At each end of its stroke a small air piston has to stop without metal striking metal.

- Place: a neck in the piston's rod, 5 mm across and 1.5 mm long, between a 5.96 mm collar and the 5.96 mm rod. The bumper is pushed on over the collar.
- Behind it is the piston's flat face. In front it meets the flat end of a cover, 9 mm outside with a 6.3 mm hole.
- The cylinder is 10 mm in bore.
- Load: 80 g arriving at 100 mm/s, then 30 N of steady thrust.
- The piston must start back at low pressure, so air has to get between bumper and cover.
- 40 cycles a minute, greased, -10 to 60 °C.
- Needed: 16,000 a year.

The bumper must stretch from 5 to 5.96 mm, about a fifth, and spring back into its neck. A urethane elastomer does that and stands up to grease. At 16,000 a year a small injection mould suits it.

It is a plain ring, 8.5 mm outside, 5 mm inside and 1.5 mm thick, so it fills the neck and stays clear of the cylinder wall. The back is flat, which gives the mould a simple parting face.

Two grooves cross the front face, each 1 mm wide and 0.3 mm deep. Without them the seated ring would cling to the cover, and air could push only on what lies outside it. The front's outer edge is rounded to 0.5 mm.

The impact is small: 0.5 x 0.08 x 0.1² = 0.4 mJ. The steady 30 N matters more. It rests on about 10 mm² of contact, so the urethane sees some 3 MPa.

The part in CadQuery (millimetres):

```python
"""Bumper."""

import cadquery as cq

bore_d = 10  # H9, burnished to Ra 0.4
bumper_d, bumper_bore, bumper_thickness = 8.5, 5, 1.5
vent_width, vent_depth = 1, 0.3  # they let the air under a seated bumper


def ring(outside, bore, thickness):
    """A plain ring that stands on z = 0."""
    return cq.Workplane("XY").circle(outside / 2).circle(bore / 2).extrude(thickness)


bumper = (
    ring(bumper_d, bumper_bore, bumper_thickness)
    .faces(">Z")
    .edges(cq.selectors.RadiusNthSelector(-1))
    .fillet(bumper_thickness / 3)
)

vent = (
    cq.Workplane("XY", origin=(0, 0, bumper_thickness - vent_depth))
    .box(bore_d, vent_width, vent_depth, centered=(True, True, False))
)
for angle in (45, 135):
    bumper = bumper.cut(vent.rotate((0, 0, 0), (0, 0, 1), angle))

result = bumper
```
